This part carries the pivot of a wheel rocker in a small indoor robot. It stands between a steel floor plate and an aluminium deck whose facing surfaces are 155 mm apart, and it ties the two together.

Take the floor plate's upper face as datum. The pivot axis is level, runs across the robot and lies 121 mm up. It turns in two flanged plastic bushes, 14 mm outside and 12 long including a 1 mm flange of 20 mm diameter, one at each end of the bearing. Both plates are 3 mm thick and have two 6.6 mm holes, 9.5 mm either side of the part's middle along the pivot axis.

Room at the foot: flat floor for 11.5 mm from the axis towards the front, and 36 mm along the axis. The robot's weight rests on the rocker, so the worst load on the part at the pivot is 600 N up with 210 N fore and aft. We build 6,000 a year.

All faces are flat and the bores are simple, so a length of 20 × 35 mm flat bar does it: 6061-T6, sawn to 155 mm, then drilled, reamed and tapped in a jig.

The 20 mm depth puts the front face 10 mm from the axis, inside the 11.5 of flat floor, and just backs the bushes' 20 mm flanges. The 35 mm width fits the 36 available and sets the bushes far apart, which steadies the rocker against tilting.

A 14 mm seat goes right through at 121 mm, with a 0.5 mm lead-in at both ends for pressing. It leaves 3 mm of metal on each side: 600 / (6 × 35) = 2.9 MPa.

Each end has two M6 threads, 20 mm deep, at ±9.5. The upper holes' drill points end about 3.5 mm above the bush seat, so they don't break into it.

The model, in CadQuery:

```python
"""Pedestal. Stands between the floor plate and the deck, and carries a rocker's two bushes.
Its foot, on the floor plate's upper face (WELL_TOP), is z = 0; WELL_Z, DECK_Z and PIVOT_Z are heights above the ground."""

import math
import cadquery as cq

SIDES = (-1, 1)
BASE_T = 3
WELL_Z = 36
DECK_Z = 194
WELL_TOP = WELL_Z + BASE_T
POST_THREAD = 20
PITCH = {3: 0.5, 4: 0.7, 5: 0.8, 6: 1.0}  # ISO 261 coarse
LEAD_IN = 0.5
PIVOT_Z = 160
PEDESTAL_L, PEDESTAL_W, PEDESTAL_H, PEDESTAL_SCREW_Y = 20, 35, DECK_Z - WELL_TOP, 9.5
PIVOT_BUSH = (12, 14, 12, 20)


def both(points):
    """Each (x, y) on the left and on the right."""
    return [(x, side * y) for x, y in points for side in SIDES]


def tapped_blind(place, size, depth):
    """A blind tapped hole down from a place: the thread, two pitches of core hole and the drill's point."""
    core, end = (size - PITCH[size]) / 2, depth + 2 * PITCH[size]
    outline = [(0, 0), (size / 2, 0), (size / 2, -depth), (core, -depth), (core, -end), (0, -end - core / math.tan(math.radians(59)))]
    hole = cq.Workplane("XZ").polyline(outline).close().revolve(360, (0, 0), (0, 1))
    return cq.Workplane(obj=hole.val().moved(place))


pedestal = (
    cq.Workplane("XY")
    .box(PEDESTAL_L, PEDESTAL_W, PEDESTAL_H, centered=(True, True, False))
    .faces(">Y")
    .workplane(origin=(0, 0, PIVOT_Z - WELL_TOP))
    .hole(PIVOT_BUSH[1])
    .faces(">Y or <Y")
    .edges("%CIRCLE")
    .chamfer(LEAD_IN)
)
for x, y in both([(0, PEDESTAL_SCREW_Y)]):
    foot = cq.Location((x, y, 0), (180, 0, 0))
    head = cq.Location((x, y, PEDESTAL_H))
    pedestal = pedestal.cut(tapped_blind(foot, 6, POST_THREAD)).cut(tapped_blind(head, 6, POST_THREAD))

result = pedestal
```
